Eight of these hold the four arm tubes of a spraying drone, 8,000 a year, each gripping a 40 mm aluminium tube with a 1.5 mm wall midway between two decks whose inner faces are 46 mm apart. Both decks are fixed with M4 screws 20 mm either side of the tube's axis, and at full thrust the tube pushes up or down on one clamp with 2.2 kN. The tube slides in lengthwise after the decks' lower half is built, must then be gripped from above without being dented, and in some places must also be located against sliding and turning by an M4 screw from the top. That screw enters a 4.1 mm hole in the tube, and its head stands in an 8.5 mm hole of the upper deck. Two 4.5 mm holes in the same deck, 24.5 mm beside the tube's axis and 6.5 mm either way from the clamp's middle, let a key reach the screws that tighten the grip.

At 8,000 a year a die-cast A380 block beats milling: the die forms ring, bosses, ears and slit, with 2 degrees of draft on bosses, rib and ears. The ring's flat ends have none, and are left to the two slides that core bore and slit. Only the bore is finished, from at least 0.3 mm of stock a side to 40.1 mm, and the holes are drilled and tapped.

The body is a ring 47 mm wide and 20 mm long, flat at 46 mm to meet both decks. Four bosses take M4 threads 9.2 mm deep. If two screws carry the 2.2 kN, each holds 1.1 kN, about 125 MPa in an M4.

A 2.5 mm slit on one side lets two M3 screws draw the ring shut. They stand 24.5 mm from the axis, only 4.5 mm outside the tube, so they pull the band round it instead of bending the ears. A 4 mm hole through the top is for the locating screw.

The part in build123d (millimetres):

```python
"""Arm clamp."""

import math
from build123d import *

TUBE_D = 40
CLAMP_RING = 47
CLAMP_H = 46
CLAMP_T = 20
CLAMP_BOSS = 8.5
CLAMP_RIB = 3
CLAMP_SCREW, CLAMP_PINCH, CLAMP_SEAT, CLAMP_SLIT = 20, [(-6.5, 24.5), (6.5, 24.5)], 10, 2.5  # M3 pinch screws, close beside the tube, to 0.9 N m
SOCKET_D = TUBE_D + 0.1  # the play of the open clamp
DRAFT, DIE_DRAFT, STOCK = 1, 2, 0.3  # the helpers' default draft, which no wall here uses; the draft of the die-cast walls; what the casting has to spare where it is machined


def tan(degrees):
    return math.tan(math.radians(degrees))


def outline(points, radius=0, plane=Plane.XY):
    """A closed polygon as a sketch, with rounded corners if asked."""
    with BuildSketch(plane) as sketch:
        with BuildLine():
            Polyline(*points, close=True)
        make_face()
        if radius:
            fillet(sketch.vertices(), radius)
    return sketch.sketch


def lathe(profile, axis="Z"):
    """The half section of a round piece, from (radius, place along the axis)."""
    return outline(profile, plane=Plane.XZ) if axis == "Z" else outline([(along, r) for r, along in profile])


def bore(place, d, depth, point=False):
    """A hole that goes in along -z of the place; a blind drilled one ends in the drill's point."""
    tip = -depth - (d / 2 / tan(59) if point else 0)
    return Solid.revolve(lathe([(0, 0), (d / 2, 0), (d / 2, -depth), (0, tip)]).face(), 360, Axis.Z).moved(place)


def tapped(place, d, pitch, thread, drilled):
    """A blind tapped hole: the thread at its major diameter, then the rest of the tap drill's hole."""
    core = (d - pitch) / 2
    profile = [(0, 0), (d / 2, 0), (d / 2, -thread), (core, -thread), (core, -drilled), (0, -drilled - core / tan(59))]
    return Solid.revolve(lathe(profile).face(), 360, Axis.Z).moved(place)


def cut(*tools):
    add(list(tools), mode=Mode.SUBTRACT)


def parted(sketch, half, angle=DRAFT):
    """A prism on both sides of the sketch, where its mould parts, with draft both ways."""
    with BuildPart() as prism:
        extrude(sketch, half, taper=angle)
        mirror(about=Plane(sketch.face()))
    return prism.part


def cored(place, d, depth, angle=DRAFT):
    """The hole that a mould's pin leaves; it goes in along -z of the place, and narrows by the draft."""
    return Solid.make_cone(d / 2, d / 2 - depth * tan(angle), depth).moved(place * FLIP)


def oblong(x, y, radius=0):
    """A rectangle between these limits, as a sketch."""
    return outline([(x[0], y[0]), (x[1], y[0]), (x[1], y[1]), (x[0], y[1])], radius)


ALONG_X = Rot(0, 90, 0)
FLIP = Rot(180, 0, 0)
CLAMP_TAPS = [Pos(0, y, 0) * turn * Pos(0, 0, CLAMP_H / 2) for turn in (Rot(0, 0, 0), FLIP) for y in (-CLAMP_SCREW, CLAMP_SCREW)]
M4_TAP = (4, 0.7, 9.2, 10.8)  # diameter, pitch, thread, drilled


def clamp_core():
    """What a slide leaves free in the arm clamp, from its middle out along x: half of the bore, and of the slit."""
    half, mouth = CLAMP_T / 2, CLAMP_SLIT / 2 + CLAMP_T / 2 * tan(DIE_DRAFT)
    with BuildPart() as core:
        add(cored(Pos(half, 0, 0) * ALONG_X, SOCKET_D - 2 * STOCK, half, DIE_DRAFT))
        extrude(outline([(0, -CLAMP_SLIT / 2), (half, -mouth), (half, mouth), (0, CLAMP_SLIT / 2)], plane=Plane.XZ), CLAMP_RING, dir=(0, 1, 0))
    return core.part


def arm_clamp_casting():
    top, half = CLAMP_H / 2, CLAMP_T / 2
    spread = top * tan(DIE_DRAFT)
    with BuildPart() as clamp:
        Cylinder(CLAMP_RING / 2, CLAMP_T, rotation=(0, 90, 0))
        Box(CLAMP_T, CLAMP_RING, CLAMP_H, mode=Mode.INTERSECT)
        add(parted(oblong((-CLAMP_RIB / 2 - spread, CLAMP_RIB / 2 + spread), (-CLAMP_SCREW, CLAMP_SCREW)), top, DIE_DRAFT))
        add([cored(place * Pos(0, 0, -top) * FLIP, CLAMP_BOSS + 2 * spread, top, DIE_DRAFT) for place in CLAMP_TAPS])
        add(parted(oblong((0.2 - half, half - 0.2), (14, CLAMP_PINCH[0][1] + 3.5), 3), CLAMP_SEAT, DIE_DRAFT))  # the ears
        add(parted(oblong((-4.5, 4.5), (-CLAMP_SCREW - CLAMP_BOSS / 2 - 1, -CLAMP_SCREW)), 3, DIE_DRAFT))  # the land on which the gate is trimmed
        cut(clamp_core(), clamp_core().mirror(Plane.YZ), *[cored(place, 3.1, 6, 3) for place in CLAMP_TAPS])
    return clamp.part


with BuildPart() as clamp:
    add(arm_clamp_casting())
    Cylinder(SOCKET_D / 2, CLAMP_T, rotation=(0, 90, 0), mode=Mode.SUBTRACT)
    cut(*[tapped(place, *M4_TAP) for place in CLAMP_TAPS], bore(Pos(0, 0, CLAMP_H / 2), 4, CLAMP_H / 2))  # the last is for a locating screw, M4
    for x, y in CLAMP_PINCH:
        cut(bore(Pos(x, y, CLAMP_SEAT), 3.4, CLAMP_SEAT), bore(Pos(x, y, 0), 3, CLAMP_SEAT))

result = clamp.part
```
